Under a chair seat, this piece ties a front leg to the opposite rear leg so that they can't spread; the splayed foot bends the leg by up to 25 N·m. Along the line between them, measured from where a second tie crosses at 80.5° (seen from above, its front end lies clockwise from this one's), the front leg's flat is at +168 mm and the rear leg's at −170 mm, both at 244 mm above the floor, leaning inward toward the top by 1.4° and 7.6°. The second tie is 20 wide and 15 deep, centred 336 mm up and notched from below to half its depth, and a 6 mm stiffener will be glued under both, 80 mm each way from the crossing. Bends may not be tighter than five times the depth of the bar, which must be of even section. Yearly need: 3,000.

A straight tie would only fix the distance between the legs. An arch with ends lying along them also stops them turning, so this is a beech bar, 15 deep and 20 wide, steam bent to R76, just over five depths.

Each end runs down to 214 mm and takes two 4 mm screws, at 233 and 256 mm. Between the bends the crown stays straight for about 84 mm each way, enough for the stiffener.

A notch from above, 7.5 deep and 20.1 wide, lets the other tie in flush. The 7.5 mm left would see 25,000/(20 × 7.5²/6) = 133 MPa alone, so the joint depends on its glue and on the stiffener below.

The long edges are rounded to 5 mm for hands and shins. Along the crown this fades to 0.5 mm, which gives the halving and the stiffener nearly square faces. The arch is painted, with glue faces bare.

The part in FreeCAD (millimetres):

```python
"""Lower arch."""

import FreeCAD as App
import Part
from FreeCAD import Vector
from math import cos, degrees, radians, sin, tan

SEAT_Z = 460
RING_H = 32
GLUE = 0.1  # play of the halving
POST_FOOT, POST_KNEE, POST_TOP = Vector(-188, 135, 0), Vector(42, -25, 395), Vector(5, 31, 863)
POST_D = 32
POST_FOOT_D = 26
POST_BEND = 1000
LEG_CIRCLE, LEG_ANGLE = 162, 45
LEG_KNEE, LEG_KNEE_Z = 9, 92
LEG_D = 32
LEG_TENON_L = 25.5
ARCH_T, ARCH_W, ARCH_Z = 15, 20, 336
ARCH_BEND = 76  # the bender takes no radius under five times the depth
ARCH_TIP_Z, ARCH_SCREW_Z = 214, (256, 233)
ARCH_ROUND, ARCH_CROWN_ROUND, ARCH_FADE, ARCH_TIP_ROUND = 5, 0.5, 16, 13
ARCH_SINK = 1.2  # each end lies on a flat of its leg
ARCH_SCREW_CLEAR_D = 4.5
Z = Vector(0, 0, 1)
RIGHT = -1


def level(v):
    """The horizontal direction of v."""
    return Vector(v.x, v.y, 0).normalize()


def square_to(v, axis):
    return (v - axis * v.dot(axis)).normalize()


def at_height(point, way, z):
    return point + way * ((z - point.z) / way.z)


def sided(v, side):
    return Vector(v.x, side * v.y, v.z)


def reach(before, corner, after, radius):
    """How far from the corner its rounding begins and ends."""
    return radius * tan((corner - before).getAngle(after - corner) / 2)


RING_Z = SEAT_Z - RING_H
POST_RISE = Vector(POST_KNEE).normalize()
POST_STRAIGHT = POST_KNEE.Length - reach(Vector(0, 0, 0), POST_KNEE, POST_TOP, POST_BEND)
POST_TAPER = (POST_D - POST_FOOT_D) / 2 / POST_STRAIGHT

LEG_SOCKET = Vector(cos(radians(LEG_ANGLE)), sin(radians(LEG_ANGLE)), 0) * LEG_CIRCLE
ARCH_GRIP_Z = sum(ARCH_SCREW_Z) / 2
ARCH_ON_POST = sided(at_height(POST_FOOT, POST_RISE, ARCH_GRIP_Z), RIGHT)
DIAGONAL = level(LEG_SOCKET - ARCH_ON_POST)
CROSSING = LEG_SOCKET - DIAGONAL * (LEG_SOCKET.y / DIAGONAL.y)
CROSSING_ANGLE = degrees(DIAGONAL.getAngle(sided(DIAGONAL, RIGHT)))
LEG_TOP = Z * (RING_Z + LEG_TENON_L)
LEG_RISE = (LEG_TOP - Vector(LEG_KNEE, 0, LEG_KNEE_Z)).normalize()


def arch_end(axis_point, rise, radius, taper):
    up = Vector(rise.dot(DIAGONAL), 0, rise.z).normalize()
    centre = Vector((axis_point - CROSSING).dot(DIAGONAL), 0, axis_point.z)
    inward = square_to(Vector(-centre.x, 0, 0), up)
    return centre + inward * (radius - ARCH_SINK + ARCH_T / 2), (up + inward * taper).normalize()


_post_r = POST_FOOT_D / 2 + POST_TAPER * ARCH_GRIP_Z / POST_RISE.z
ARCH_ENDS = [
    arch_end(ARCH_ON_POST, sided(POST_RISE, RIGHT), _post_r, POST_TAPER),
    arch_end(LEG_SOCKET + LEG_TOP, DIAGONAL * LEG_RISE.x + Z * LEG_RISE.z, LEG_D / 2, 0),
]
ARCH_INWARD = [square_to(Vector(-point.x, 0, 0), up) for point, up in ARCH_ENDS]


def arch_corners(face):
    """Rear tip, rear knee, front knee and front tip: 1 for the outside, 0 for the centre line, -1 for the inside."""
    tips, knees = [], []
    for (point, up), inward in zip(ARCH_ENDS, ARCH_INWARD):
        shift = inward * (-face * ARCH_T / 2)
        tips.append(at_height(point, up, ARCH_TIP_Z) + shift)
        knees.append(at_height(point + shift, up, ARCH_Z + face * ARCH_T / 2))
    return [tips[0], knees[0], knees[1], tips[1]]


def arch_crown():
    """Places along the crown, each with the radius of its edges: the rounding fades out toward the crossing."""
    rear_tip, rear_knee, front_knee, front_tip = arch_corners(0)
    rear = rear_knee.x + reach(rear_tip, rear_knee, front_knee, ARCH_BEND) + 1
    front = front_knee.x - reach(rear_knee, front_knee, front_tip, ARCH_BEND) - 1
    return [(rear, ARCH_ROUND), (rear + ARCH_FADE, ARCH_CROWN_ROUND), (front - ARCH_FADE, ARCH_CROWN_ROUND), (front, ARCH_ROUND)]


def blank(corners):
    """A blank as wide as the arch, from the corners of its side and their radii; the first corner is sharp."""
    points = [point for point, _ in corners]
    side, last = [], points[0]
    for before, (corner, radius), after in zip(points, corners[1:], points[2:] + points[:1]):
        if radius:
            length = reach(before, corner, after, radius)
            start = corner - (corner - before).normalize() * length
            end = corner + (after - corner).normalize() * length
            half_turn = (corner - before).getAngle(after - corner) / 2
            to_centre = ((start + end) * 0.5 - corner).normalize()
            middle = corner + to_centre * (radius / cos(half_turn) - radius)
            side.append(Part.makeLine(last, start))
            side.append(Part.Arc(start, middle, end).toShape())
            last = end
        else:
            side.append(Part.makeLine(last, corner))
            last = corner
    side.append(Part.makeLine(last, points[0]))
    face = Part.Face(Part.Wire(side))
    face.translate(Vector(0, -ARCH_W / 2, 0))
    return face.extrude(Vector(0, ARCH_W, 0))


def round_along(solid, z):
    """Round both edges of the crown at height z, and the edges that run on smoothly from them."""
    edges = [
        edge for edge in solid.Edges
        if abs(edge.CenterOfMass.z - z) < 1e-5 and abs(edge.CenterOfMass.y) > ARCH_W / 4
    ]
    return solid.makeFillet(ARCH_ROUND, edges)


def crown_section(x, radius):
    """The outline of the crown at x."""
    bends = []
    for angle, y, z in ((0, 1, 1), (90, -1, 1), (180, -1, -1), (270, 1, -1)):
        centre = Vector(x, y * (ARCH_W / 2 - radius), ARCH_Z + z * (ARCH_T / 2 - radius))
        bends.append([
            centre + Vector(0, cos(radians(a)), sin(radians(a))) * radius
            for a in (angle, angle + 45, angle + 90)
        ])
    edges = []
    for bend, following in zip(bends, bends[1:] + bends[:1]):
        edges.append(Part.Arc(*bend).toShape())
        edges.append(Part.makeLine(bend[2], following[0]))
    return Part.Wire(edges)


outside, inside = arch_corners(1), arch_corners(-1)
outer_bend, inner_bend = ARCH_BEND + ARCH_T / 2, ARCH_BEND - ARCH_T / 2
feet = [tip - up * ARCH_T for tip, (_, up) in zip((outside[0], outside[3]), ARCH_ENDS)]

# the arch, rounded along the inside and both tips
bow = round_along(blank([
    (outside[0], 0),
    (outside[1], outer_bend),
    (outside[2], outer_bend),
    (outside[3], 0),
    (inside[3], ARCH_TIP_ROUND),
    (inside[2], inner_bend),
    (inside[1], inner_bend),
    (inside[0], ARCH_TIP_ROUND),
]), ARCH_Z - ARCH_T / 2)

# the rounding along the outside
filled = round_along(blank([
    (feet[0], 0),
    (outside[1], outer_bend),
    (outside[2], outer_bend),
    (feet[1], 0),
]), ARCH_Z + ARCH_T / 2)
bow = bow.common(filled)

# the crown
crown = arch_crown()
bow = bow.cut(Part.makeBox(
    crown[-1][0] - crown[0][0], 2 * ARCH_W, 2 * ARCH_T,
    Vector(crown[0][0], -ARCH_W, ARCH_Z - ARCH_T),
))
sections = [crown_section(x, radius) for x, radius in crown]
bow = bow.fuse(Part.makeLoft(sections, True, True)).removeSplitter()

# the halving
halving = Part.makeBox(
    2 * ARCH_W, ARCH_W + GLUE, ARCH_T,
    Vector(-ARCH_W, -(ARCH_W + GLUE) / 2, ARCH_Z),
)
halving.rotate(Vector(0, 0, 0), Z, -CROSSING_ANGLE)
bow = bow.cut(halving)

# the screw holes
for (point, up), inward in zip(ARCH_ENDS, ARCH_INWARD):
    for z in ARCH_SCREW_Z:
        start = at_height(point, up, z) - inward * ARCH_T
        bow = bow.cut(Part.makeCylinder(ARCH_SCREW_CLEAR_D / 2, 2 * ARCH_T, start, inward))

result = bow
Part.show(result)
```
